- Connects two end pieces of a long, fast drive shaft inside a robot's forearm.
- Distance between the end pieces' shoulders: 914 mm.
- Each end piece has a spigot of 14.035 mm, 24 mm long, with a 5 mm cross hole 12 mm from its shoulder. It is pressed in and pinned with a 5 × 20 pin.
- Supports: a needle bearing on each end piece, 948 mm apart. Each end piece is held a second time further out, by a spline at the rear and a ball bearing at the front.
- It turns inside another shaft with a 22 mm bore.
- Torque 27.5 N m at peak; speed up to 3,100 rpm.
- Needed: 1,500 a year.

Whirling decides this shaft, not torque. For a given outside diameter a tube whirls later than a bar: with 18 mm outside and 13 mm inside, by about 23%. Hinged at the needle bearings it would still whirl near 2,980 rpm. The second supports stiffen both ends and should raise that to about 4,400, which needs a test.

18 mm leaves 2 mm clear all round in the 22 mm bore, and 1 mm at the pins' ends, so a slight bow touches nothing. Beside the cross holes, peak torque twists the reamed ends with 27,500 / 726 = 38 MPa.

The part is precision tube of 42CrMo4, sawn to length. Each end is reamed to 14 mm, 27 mm deep, which leaves 3 mm beyond the spigot and a 2 mm wall. The cross holes go through both walls. If the press fit slipped, the pin would bear with less than 200 MPa.

CAD program (build123d, mm):

```python
"""Inner shaft. z runs forward along it from the robot's elbow: the end pieces' shoulders lie at z = -103 (rear) and z = 811 (front)."""

from collections import namedtuple
from math import acos, asin, cos, degrees, hypot, pi, radians, sin, tan
from build123d import *

FOREARM_LENGTH = 1100
PITCH = {3: 0.5, 4: 0.7, 5: 0.8, 6: 1, 8: 1.25, 10: 1.5, 12: 1.75, 14: 1.5, 16: 2, 18: 1.5, 20: 2.5, 24: 2}  # M14, M18 and M24 are fine threads
BORE_CLIP, CLIP_GROOVE, CLIP_DEPTH = 2.5, 2.65, 1.5  # DIN 472, for bores of 68 to 75
Bolts = namedtuple("Bolts", "size count circle unused", defaults=((),))
Spline = namedtuple("Spline", "d teeth")  # DIN 5480, module 1
SPLINE_INNER = Spline(16, 14)
Motor = namedtuple("Motor", "flange thick body corner length cap spigot bolts shaft nose spline socket")
WRIST_MOTOR = Motor(142, 12, 132, 73, 210, 8, 130, Bolts(10, 4, 165), 32, 20, SPLINE_INNER, 38)  # IEC 60072 flange FF165
JOURNAL_LENGTH = 30
RELIEF = 11  # room for the hob behind a spline
MITRE_FRONT = 23
ARM_REAR = -160
CROSS6_AT = -174
WAYS = {"+X": (1, 0, 0), "-X": (-1, 0, 0), "+Y": (0, 1, 0), "-Y": (0, -1, 0), "+Z": (0, 0, 1), "-Z": (0, 0, -1)}
HERE, FLIP = Location(), Rot(180, 0, 0)


def at(x, y, z, way="+Z"):
    """A place whose own z points that way. Its x is the frame's x, or y if it points along x."""
    return Plane((x, y, z), x_dir=(0, 1, 0) if "X" in way else (1, 0, 0), z_dir=WAYS[way]).location


def up(z):
    return Pos(0, 0, z)


def spin(angle):
    return Rot(0, 0, angle)


def polar(radius, angle):
    return radius * cos(radians(angle)), radius * sin(radians(angle))


def outline(points):
    """A polygon; a third number rounds that corner."""
    turn = sum(a[0] * b[1] - a[1] * b[0] for a, b in zip(points, [*points[1:], points[0]]))
    face = Face(Wire.make_polygon([p[:2] for p in (points if turn > 0 else points[::-1])]))
    for x, y, radius in (p for p in points if len(p) > 2):
        face = face.fillet_2d(radius, [face.vertices().sort_by_distance((x, y, 0))[0]])
    return face


def disc(d):
    return Face(Wire.make_circle(d / 2))


def hull(d0, d1, length):
    """Two circles and their tangents: d0 at the origin, d1 at x = -length."""
    lean = 90 + degrees(asin((d0 - d1) / 2 / length))
    (ax, ay), (bx, by) = polar(d0 / 2, lean), polar(d1 / 2, lean)
    bx -= length
    return Face(Wire([Edge.make_three_point_arc((ax, -ay), (d0 / 2, 0), (ax, ay)), Edge.make_line((ax, ay), (bx, by)),
                      Edge.make_three_point_arc((bx, by), (-length - d1 / 2, 0), (bx, -by)), Edge.make_line((bx, -by), (ax, -ay))]))


Gear = namedtuple("Gear", "module teeth shift backlash angle", defaults=(0, 0.15, 20))


def half_tooth(gear, r):
    """Half the angle that a tooth spans at this radius, in radians."""
    m, pressure, pitch = gear.module, radians(gear.angle), gear.module * gear.teeth / 2
    involute = lambda a: tan(a) - a
    return (pi * m / 2 + 2 * gear.shift * m * tan(pressure) - gear.backlash) / (2 * pitch) + involute(pressure) - involute(acos(min(pitch * cos(pressure) / r, 1)))


def tooth_points(gear, steps, radii=None):
    """The outline of involute teeth, the first on +x. A spline gives the radii of root and tip, and has a gap on +x."""
    m, pitch = gear.module, gear.module * gear.teeth / 2
    root, tip = radii or (pitch - m * (1.25 - gear.shift), pitch + m * (1 + gear.shift))
    low = root if radii else root + 0.3 * m
    flank = [(r := low + (tip - low) * k / steps, half_tooth(gear, r)) for k in range(steps + 1)]
    if not radii:
        flank.insert(0, (root, half_tooth(gear, low) + 0.22 * m / root))
    return [polar(r, degrees(pi * (2 * k + bool(radii)) / gear.teeth + side * a)) for k in range(gear.teeth) for side in (-1, 1) for r, a in flank[::-side]]


def spline_form(spline, backlash=0.1):
    return Gear(1, spline.teeth, (spline.d - spline.teeth - 1.1) / 2, backlash, 30)


def tip_d(spline):
    return spline.d - 0.2


def root_d(spline):
    return spline.d - 2.3


def spline_shaft(spline):
    return tooth_points(spline_form(spline), 2, (root_d(spline) / 2, tip_d(spline) / 2))


def pad(place, sketch, z0, z1, mode=Mode.ADD):
    """The sketch extruded from z0 to z1 of the place."""
    extrude(place * up(min(z0, z1)) * sketch, abs(z1 - z0), dir=Plane(place).z_dir, mode=mode)


def pocket(place, sketch, z0, z1):
    pad(place, sketch, z0, z1, Mode.SUBTRACT)


def turn(place, points, mode=Mode.ADD):
    """An outline of (radius, z) revolved about the place's z."""
    revolve(place * Rot(90, 0, 0) * outline(points), Axis(place), mode=mode)


Holes = namedtuple("Holes", "name places d depth kind sink", defaults=("drilled", 0))
Groove = namedtuple("Groove", "name place d")
Notch = namedtuple("Notch", "name place d length")
LEAD_IN = 0.8


def reamed(name, places, d, depth):
    return Holes(name, places, d, depth, "reamed", d + 1)


def drill_size(holes):
    """Diameter and depth of the drill that goes first."""
    if holes.kind == "tapped":
        return round(holes.d - PITCH[holes.d], 2), holes.depth + 3 * PITCH[holes.d]
    if holes.kind == "bored":
        return holes.d - 0.5, holes.depth
    return holes.d - (holes.kind == "reamed") * (0.15 if holes.d < 13 else 0.25), holes.depth


def cutters(feature):
    """The solids that a seat or a set of holes takes away."""
    spun = lambda points: Solid.revolve(Rot(90, 0, 0) * outline(points), 360, Axis.Z)
    r = feature.d / 2
    if isinstance(feature, Holes):
        drill, deep = drill_size(feature)
        mouth = [(feature.sink / 2, 0), (r, r - feature.sink / 2)] if feature.sink else [(r, 0)]
        floor = [(drill / 2, -feature.depth), (drill / 2, -deep)] if deep > feature.depth else []
        hole = spun([(0, 0), *mouth, (r, -feature.depth), *floor, (0, -deep)])
        return [place * hole for place in feature.places]
    if isinstance(feature, Groove):
        return [feature.place * up(BORE_CLIP - CLIP_GROOVE) * Solid.make_cylinder(r + CLIP_DEPTH, CLIP_GROOVE)]
    if isinstance(feature, Notch):
        end = Pos(feature.length / 2, 0) * Solid.revolve(spin(-90) * Rot(90, 0, 0) * outline([(0, -r), (r + 1, 1), (0, 1)]), 180, Axis.Z)
        vee = Solid.extrude(at(-feature.length / 2, 0, 0, "+X") * outline([(0, -r), (r + 1, 1), (-r - 1, 1)]), (feature.length, 0, 0))
        return [feature.place * (vee + end + spin(180) * end)]
    if feature.tail:
        return [feature.place * Solid.extrude(hull(feature.d, *feature.tail), (0, 0, feature.height))]
    wall = [(r, feature.mouth - LEAD_IN), (r + LEAD_IN, feature.mouth), (r + LEAD_IN, feature.height + 1)] if feature.mouth else [(r, feature.height)]
    return [feature.place * spun([(feature.island / 2, 0), (r, 0), *wall, (feature.island / 2, wall[-1][1])])]


def machine(features):
    add([solid for feature in features for solid in cutters(feature)], mode=Mode.SUBTRACT, clean=False)


Turning = namedtuple("Turning", "start outside inside chamfer threads cones mouths coves", defaults=((), 0.5, (), (), (), ()))
CONE_SLOPE = tan(radians(20))


def contour(turning, inside=False):
    """(radius, z) along the outside or the bore, with a lead-in at each end and shoulder. Grooves stay sharp."""
    steps, out = (turning.inside, -1) if inside else (turning.outside, 1)
    if not steps:
        return [(0, turning.start), (0, turning.outside[-1][1])]
    ends, radii, points = [turning.start, *(z for _, z in steps)], [-out * 1e6, *(d / 2 for d, _ in steps), -out * 1e6], []
    groove = lambda k: 0 < k <= len(steps) and out * radii[k] < min(out * radii[k - 1], out * radii[k + 1])
    for k, (r, z0, z1) in enumerate(zip(radii[1:], ends, ends[1:]), 1):
        c0, c1 = (min(turning.chamfer, (z1 - z0) / 3) if r and out * (r - radii[n]) > turning.chamfer and not groove(n) else 0 for n in (k - 1, k + 1))
        cone0, cone1 = (max(out * (r - dict(turning.mouths if inside else turning.cones).get(z, 2 * r) / 2), 0) for z in (z0, z1))
        points += [(r - out * cone0, z0), (r, z0 + cone0 / CONE_SLOPE)] if cone0 else [(r - out * c0, z0), (r, z0 + c0)] if c0 else [(r, z0)]
        points += [(r, z1 - cone1 / CONE_SLOPE), (r - out * cone1, z1)] if cone1 else [(r, z1 - c1), (r - out * c1, z1)] if c1 else [(r, z1)]
    return points


def lathe(turning):
    turn(HERE, contour(turning) + contour(turning, inside=True)[::-1])
    for z, d, radius in turning.coves:
        revolve(Rot(90, 0, 0) * Pos(d / 2 + 2 * radius, z - radius) * hull(2 * radius, 2 * radius, radius), Axis.Z, mode=Mode.SUBTRACT)


def hob(teeth, z0, z1):
    """A spline or a gear."""
    points = spline_shaft(teeth) if isinstance(teeth, Spline) else tooth_points(teeth, 4)
    pocket(HERE, disc(2 * max(hypot(*p) for p in points) + 1) - outline(points), z0, z1)


APEX6 = FOREARM_LENGTH + CROSS6_AT
STUB = 16  # length of a stub's spline
STUB_FROM = WRIST_MOTOR.nose - JOURNAL_LENGTH - RELIEF - STUB  # in a wrist motor, from its flange
INNER_FROM, INNER_TO = ARM_REAR + STUB_FROM + 2, APEX6 - MITRE_FRONT  # the rear end floats in the motor's spline
INNER_TUBE, END_LENGTH, END_SPIGOT_D, END_SPIGOT, CROSS_PIN = 18, 92, 14, 24, (5, 20)
END_SEATS, END_PIN = [up(INNER_FROM), up(INNER_TO) * FLIP], at(0, 0, END_LENGTH + END_SPIGOT / 2, "+X")
TUBE_FROM, TUBE_TO = INNER_FROM + END_LENGTH, INNER_TO - END_LENGTH
INNER_SHAFT = Turning(TUBE_FROM, [(INNER_TUBE, TUBE_TO)], [(13, TUBE_TO)], chamfer=0)
INNER_HOLES = [reamed("ends", [seat * up(END_LENGTH) * FLIP for seat in END_SEATS], END_SPIGOT_D, END_SPIGOT + 3),
               reamed("cross pins", [seat * END_PIN * up(INNER_TUBE / 2) for seat in END_SEATS], CROSS_PIN[0], INNER_TUBE + 2)]
turning = INNER_SHAFT
features = INNER_HOLES
splines = ()

with BuildPart() as part:
    lathe(turning)
    for gear, z0, z1 in splines:
        hob(gear, z0, z1)
    if features:
        machine(features)

result = part.part
```
